This part closes the lower half of a connecting rod's big end in a 3,000 rpm diesel. The datum is the crankpin's axis, where cap and rod meet on a flat face.

The pin is 40 across, between cheeks 30 apart, with 3 mm fillets. Bearing shells of 43 outside run on it. The lower shell has a locating tang 4 wide, 8 off the middle. The rod has two M8 threads, 28 either side of the axis, each with a 10 mm locating sleeve, 4 deep in the rod and 4 out. The bolts are M8 x 35, with heads 13 across and 8 high.

Gas pressure bears on the rod, not on the cap. The cap takes the pull at top dead centre: 4.3 kN from the piston and up to 1.5 kN from the big end, 5.8 kN in all. A balance shaft passes close by, so cap and bolt heads must stay within 45 mm of the pin's axis. Hot oil all round. 3,000 a year.

5.8 kN comes and goes with the crank's turning, so fatigue rules. The cap is forged from 42CrMo4, then faced, bored and drilled. Its bore is honed to 43 with the cap bolted to its own rod, because only then do the halves form one round hole.

It is 29.6 wide, to leave 0.4 of end play between the cheeks. The bore's edges have 1.5 mm chamfers; sharp edges would touch the pin's fillets, which reach out to a radius of 23. Chamfers of 1 mm would be too small: when the cap moves its 0.2 to one side, their outer edges, at 22.5, would run 0.04 into the fillets. At 1.5 mm the edges lie at 23, where the cheeks are flat. The rod's half of the bore needs the same 1.5 mm, which is asked of the rod's designer. Under the pin the arch is 6 thick in the middle.

The bolts sit close in. Only 1.5 mm of metal remains between the bore and the sleeves' recesses, which keeps the cap 70 across. The sleeves locate it, so the bolts have clearance in 8.2 holes. Their heads seat 18 below the joint, which leaves 13 mm of thread in the rod. The heads' outer edges then swing at 43 mm, inside the 45 allowed.

A small pocket in the bore takes the shell's tang.

The model, in build123d:

```python
"""Rod cap."""

from math import acos, atan2, cos, degrees, dist, radians, sin, tan
from build123d import *

X, Y, Z = Vector(1, 0, 0), Vector(0, 1, 0), Vector(0, 0, 1)
ADD = Mode.ADD
CUT = Mode.SUBTRACT


def polar(r, angle, about=(0, 0)):
    return about[0] + r * cos(radians(angle)), about[1] + r * sin(radians(angle))


def corners(w, h, about=(0, 0)):
    return [(about[0] + i * w / 2, about[1] + j * h / 2) for i, j in ((1, -1), (1, 1), (-1, 1), (-1, -1))]


def disc(d, about=(0, 0), bore=0):
    circle = lambda size: Wire.make_circle(size / 2, Plane(origin=about))
    return Face(circle(d), [circle(bore)] if bore else [])


def joined(arcs):
    """The face inside a chain of arcs (start, middle, end) and points, with straight lines between them."""
    edges = []
    for arc, following in zip(arcs, arcs[1:] + arcs[:1]):
        if len(arc) > 1:
            edges.append(Edge.make_three_point_arc(*arc) if len(arc) == 3 else Edge.make_line(*arc))
        if (Vector(arc[-1]) - Vector(following[0])).length > 1e-6:
            edges.append(Edge.make_line(arc[-1], following[0]))
    face = Face(Wire(edges))
    return face if face.normal_at().Z > 0 else -face


def corner_arc(before, corner, after, r):
    a, b = (before - corner).normalized(), (after - corner).normalized()
    half = acos(a.dot(b)) / 2
    return corner + a * (r / tan(half)), corner + (a + b).normalized() * (r / sin(half) - r), corner + b * (r / tan(half))


def corner_cut(before, corner, after, size):
    if size > 0:
        return corner_arc(before, corner, after, size)
    return [corner - (p - corner).normalized() * size for p in (before, after)] if size else [corner]


def corner_cuts(points):
    p = [Vector(q[0], q[1]) for q in points]
    return [corner_cut(p[k - 1], p[k], p[(k + 1) % len(p)], sum(q[2:])) for k, q in enumerate(points)]


def outline(*points):
    """A polygon; a third number rounds that corner, or chamfers it if negative."""
    return joined(corner_cuts(points))


def oblong(w, h, r=0, about=(0, 0)):
    return outline(*[(*p, r) for p in corners(w, h, about)])


def span(u0, u1, v0, v1, r=0):
    return oblong(abs(u1 - u0), abs(v1 - v0), r, ((u0 + u1) / 2, (v0 + v1) / 2))


def belt(circles, inset=0):
    """The outline that runs anticlockwise round circles (u, v, r); a negative r is a hollow corner."""
    cs = [((u, v), r - inset) for u, v, r in circles]
    normals = [degrees(atan2(b[1] - a[1], b[0] - a[0]) - acos((ra - rb) / dist(a, b))) for (a, ra), (b, rb) in zip(cs, cs[1:] + cs[:1])]
    arcs = []
    for k, (centre, r) in enumerate(cs):
        turn = (normals[k] - normals[k - 1]) % 360 - (360 if r < 0 else 0)
        arcs.append([polar(r, normals[k - 1] + turn * f, centre) for f in (0, 0.5, 1)])
    return joined(arcs)


def pad(plane, faces, start, end, mode=ADD):
    faces = faces if isinstance(faces, list) else [faces]
    add([Solid.extrude(plane.offset(start) * face, plane.z_dir * (end - start)) for face in faces], mode=mode)


def along_x(faces, start, end, mode=ADD):
    """Extrudes a sketch in (y, z)."""
    pad(Plane.YZ, faces, start, end, mode)


def facing(origin, normal, x_dir=None):
    normal = Vector(normal)
    return Plane(origin=origin, z_dir=normal, x_dir=x_dir or (Y if abs(normal.X) > 0.5 else X))


def turned(profile, plane=Plane.XY, mode=ADD):
    """Revolves a profile of (radius, height) about the plane's normal."""
    add(plane * Solid.revolve(Plane.XZ * outline(*profile), 360, Axis.Z), mode=mode)


def stepped(start, *steps, bore=0):
    """The profile of a shaft: each step is (diameter, where it ends)."""
    points = [(bore / 2, start)]
    for d, end in steps:
        points += [(d / 2, start), (d / 2, end)]
        start = end
    return points + [(bore / 2, start)]


def level_edges(solid, z):
    return [e for e in solid.edges() if all(abs(e.position_at(f).Z - z) < 1e-4 for f in (0, 0.5, 1))]


def drafted(plane, circles, root, tip, draft=1.5, edge=0):
    """A cast boss or core between two heights over a plane; it has its size at the tip and widens toward the root."""
    grow = abs(tip - root) * tan(radians(draft))
    if len(circles) == 1:
        u, v, r = circles[0]
        return plane * Pos(u, v) * Solid.revolve(Plane.XZ * outline((0, root), (r + grow, root), (r, tip, edge), (0, tip)), 360, Axis.Z)
    block = Solid.make_loft([Pos(0, 0, z) * belt(circles, inset).outer_wire() for z, inset in ((root, -grow), (tip, 0))], True)
    return plane * (block.fillet(edge, level_edges(block, tip)) if edge else block)


def parted(plane, circles, half, draft=5, edge=1.5):
    """The two halves of a forged or cast body that has its size on the parting plane."""
    tips = [(u, v, r - half * tan(radians(draft))) for u, v, r in circles]
    return [drafted(plane, tips, 0, s * half, draft, edge) for s in (-1, 1)]


class Holes:
    """Holes of one kind and size; way points into the work."""
    def __init__(self, kind, d, depth, mouths, way, pitch=None):
        self.kind, self.d, self.depth = kind, d, depth
        self.mouths, self.way, self.pitch = mouths, way, pitch


PITCH = {4: 0.7, 5: 0.8, 6: 1, 8: 1.25, 10: 1.5, 12: 1.75, 20: 2.5}
DRILL_POINT, REAM_STOCK = 140, 0.2
STOCK = 1.2


def on_z(z, points, plane=Plane.XY):
    return [plane.from_local_coords((x, y, z)) for x, y in points]


def drilled(holes):
    """Diameter and depth of the drill that makes a hole, or goes before its tap or reamer."""
    if holes.kind == "tap":
        pitch = holes.pitch or PITCH[holes.d]
        return round(holes.d - pitch + 0.01, 1), holes.depth + 2 * pitch
    return (round(holes.d - REAM_STOCK, 1) if holes.d < 13 else round(holes.d) - 0.5, holes.depth + 1) if holes.kind == "ream" else (holes.d, holes.depth)


def machine(*sets):
    """Cuts sets of holes."""
    cutters = []
    for holes in sets:
        r, (core, depth) = holes.d / 2, drilled(holes)
        profile = stepped(0, (holes.d, -holes.depth if holes.kind == "face" else holes.depth))
        if holes.kind in ("drill", "ream", "tap"):
            profile[-1:] = [(core / 2, holes.depth), (core / 2, depth)] * (core < 2 * r) + [(0, depth + core / 2 / tan(radians(DRILL_POINT / 2)))]
        cutter = Solid.revolve(Plane.XZ * outline(*profile), 360, Axis.Z)
        cutters += [Plane(origin=mouth, z_dir=holes.way) * cutter for mouth in holes.mouths]
    add(cutters, clean=False, mode=CUT)


THROW_W = 30
BIG_END_D = 43
ROD_W = THROW_W - 0.4
ROD_BOLT_Y = 28
CAP_H = 18
ROD_BOLTS = [(0, -ROD_BOLT_Y), (0, ROD_BOLT_Y)]
TANG_X = 8
EYE_CHAMFER = 1.5
CAP_DOWEL = (10, 8.2, 8)  # a sleeve round each bolt locates the cap; rod and cap are honed as a bolted, numbered pair
CAP_HOLES = [Holes("drill", 8.2, 25, on_z(0, ROD_BOLTS), -Z), Holes("bore", 5, 4, on_z(0, [(TANG_X, -BIG_END_D / 2)]), -Z), Holes("bore", CAP_DOWEL[0] + 0.01, CAP_DOWEL[2] / 2 + 0.5, on_z(0, ROD_BOLTS), -Z),
             Holes("face", 14, 9, on_z(-CAP_H, ROD_BOLTS), Z)]


def forged_eye(d, z, half):
    """A hole that is sunk from both sides and punched through."""
    turned([(0, -half), (d / 2 - 1, -half), (d / 2 - 1 - half / 8, 0), (d / 2 - 1, half), (0, half)], facing((0, 0, z), X), CUT)


def big_end_half(side, height):
    """The bearing's eye, and the narrower bosses of its bolts."""
    eye, bosses = [(23, 1.4, 4), (0, 1, 26.5), (-23, 1.4, 4)], [(31, 2.6, 4), (31, height - 3, 4), (-31, height - 3, 4), (-31, 2.6, 4)]
    for circles, half in ((eye, ROD_W / 2 + STOCK), (bosses, 8)):
        add(parted(Plane.YZ, [(side * y, side * z, r) for y, z, r in circles], half, 5, 2))


def big_end_bore():
    """Its chamfers clear the crankpin's fillets, even at the ends of the cap's side play."""
    r, half = BIG_END_D / 2, ROD_W / 2
    turned([(0, -half), (r + EYE_CHAMFER, -half), (r, EYE_CHAMFER - half), (r, half - EYE_CHAMFER), (r + EYE_CHAMFER, half), (0, half)], Plane.YZ, CUT)


def face_both(sketch, width):
    for s in (-1, 1):
        along_x(sketch, s * width / 2, s * width, CUT)


def cap_forging():
    with BuildPart() as cap:
        big_end_half(-1, CAP_H)
        forged_eye(BIG_END_D, 0, ROD_W / 2 + STOCK)
    return cap.part


with BuildPart() as cap:
    add(cap_forging())
    face_both(disc(100), ROD_W)
    along_x(span(-40, 40, 0, 40), -ROD_W, ROD_W, CUT)
    big_end_bore()
    machine(*CAP_HOLES)

result = cap.part
```
